A welded square-tube beam carries a 2080 mm linear guide rail along its front face. The tube is neither flat nor straight enough for the rail, so it needs supports that can be finished true. Five equal ones share the length; 600 a year.

Datum: the rail's centre line on its seat.

- Rail: 20 mm wide, held by M5 × 16 screws at 60 mm pitch, the first 20 mm from the rail's end. Their heads seat 9 mm above the rail's foot.
- The rail's seat must stand 9.2 mm off the tube.
- The rail needs a straight edge to lie against.
- Guide blocks pass 4.6 mm above the seat and overhang the rail by 12 mm on each side.
- Load: about 700 N towards the beam, and the carriage's weight of 540 N along the beam's face.
- Heat from welding must bend the beam as little as possible.

Welding a single 2 m bar to one face would pull the beam into a bow. Five lengths of 400 mm with 20 mm gaps break up the shrinkage, and each still takes seven rail screws.

The pad is S235 flat bar, 31.75 mm wide, welded on with stock. After stress relief and straightening, all pads are milled and ground in one go, so their seats lie in one plane although the tube does not.

Along the lower edge a shoulder 6 mm wide and 2 mm high is left standing, and the rail is pushed against it. Guide blocks clear it by 2.6 mm.

The M5 threads go through the full 9.2 mm. The screws reach 16 − 9 = 7 mm into them, so the tube wall stays undrilled. The seat is masked when the beam is coated.

The model, in CadQuery:

```python
"""Lower pad."""

import cadquery as cq

INCH = 25.4
BEAM_LEFT, BEAM_RIGHT = -1560, 540
PAD, X_RAIL_L = 9.2, 2080
X_RAIL_START = (BEAM_LEFT + BEAM_RIGHT - X_RAIL_L) / 2
LOWER_PAD_W, SHOULDER_W, SHOULDER_H = 1.25 * INCH, 6, 2  # rails and racks lie against a shoulder
LOWER_PADS = 5
GUIDE = {20: dict(w=20)}
RAIL_PITCH = 60
RAIL_END = 20


def rail_holes(length):
    return [RAIL_END + k * RAIL_PITCH for k in range((length - 2 * RAIL_END) // RAIL_PITCH + 1)]


X_PAD_EDGE, LOWER_PAD_PITCH = GUIDE[20]["w"] / 2 + SHOULDER_W, len(rail_holes(X_RAIL_L)) // LOWER_PADS * RAIL_PITCH
LOWER_PAD_SPAN = (X_RAIL_START, X_RAIL_START + LOWER_PAD_PITCH - RAIL_PITCH + 2 * RAIL_END)

span = LOWER_PAD_SPAN
drilled = [(X_RAIL_START + x, 0) for x in rail_holes(X_RAIL_L) if span[0] < X_RAIL_START + x < span[1]]

result = (
    cq.Workplane("YZ", origin=(span[0], 0, 0))
    .polyline([
        (-SHOULDER_H, -X_PAD_EDGE),
        (PAD, -X_PAD_EDGE),
        (PAD, LOWER_PAD_W - X_PAD_EDGE),
        (0, LOWER_PAD_W - X_PAD_EDGE),
        (0, -GUIDE[20]["w"] / 2),
        (-SHOULDER_H, -GUIDE[20]["w"] / 2),
    ])
    .close()
    .extrude(span[1] - span[0])
    .copyWorkplane(cq.Workplane("XZ"))
    .pushPoints(drilled)
    .hole(5)
)
```
